This is the main member of the arm that raises a rider's seat. Measure along the arm from its pivot. A turned hub, 20 mm in diameter and 66 mm long, crosses the member there and is welded in; it holds the pivot's bushes. Fixed cheeks stand 34.4 mm either side of the middle plane.

At the far end, welded lugs carry two pins: the seat hinge at 297 mm on the arm's axis, and the lift link's pin at 231 mm, 46 mm ahead of the axis. The seat's eye has a radius of 13 mm about its hinge and must turn freely.

With 1,000 N pressed into the raised seat, bending reaches about 275 N·m at the link's pin. The arm swings 74° and is exposed to shoes and disinfectant. Build rate: 600 a year, one per machine.

A rectangular tube suits an arm with one pivot across it and lugs on a flat face. I use S355, 60 × 30 × 3, sawn square and cross-drilled 20.1 mm for the hub.

The hub sets the depth. Inside a 30 mm tube there are 24 mm, so the 20 mm hub passes; a 25 mm tube has only 19 mm. The cheeks set the width. At 60 mm the hub stands out 3 mm each side for its weld, and the tube still clears each cheek by 4.4 mm.

The tube ends at 272 mm, which leaves 12 mm to the seat's eye. It runs 26 mm past the pivot the other way, so 16 mm of wall remains behind the hub's hole.

With a section modulus of about 4,640 mm³, 275 N·m gives 59 MPa. Powder coating follows welding.

The part in OpenSCAD (millimetres):

```openscad
// Arm tube.

$fn = 96;

SIDES = [1, -1];  // left, right
TUBE_WALL = 3;
ARM_W = 60;
ARM_H = 30;
ARM_TAIL = 26;
ARM_END = 272;
HUB_D = 20;
eps = 0.01;

module rounded_rectangle(w, h, r) {
    offset(r = r)
        square([w - 2 * r, h - 2 * r], center = true);
}

module tube(w, h, wall, start, end) {
    translate([0, 0, start])
        linear_extrude(height = end - start)
            difference() {
                rounded_rectangle(w, h, 1.5 * wall);
                rounded_rectangle(w - 2 * wall, h - 2 * wall, wall / 2);
            }
}

module arm_holes() {
    for (s = SIDES)
        translate([s * (ARM_W / 2 + eps), 0, 0])
            rotate([0, -s * 90, 0])
                cylinder(d = HUB_D + 0.1, h = TUBE_WALL + 2 * eps);
}

difference() {
    tube(ARM_W, ARM_H, TUBE_WALL, -ARM_TAIL, ARM_END);
    arm_holes();
}
```
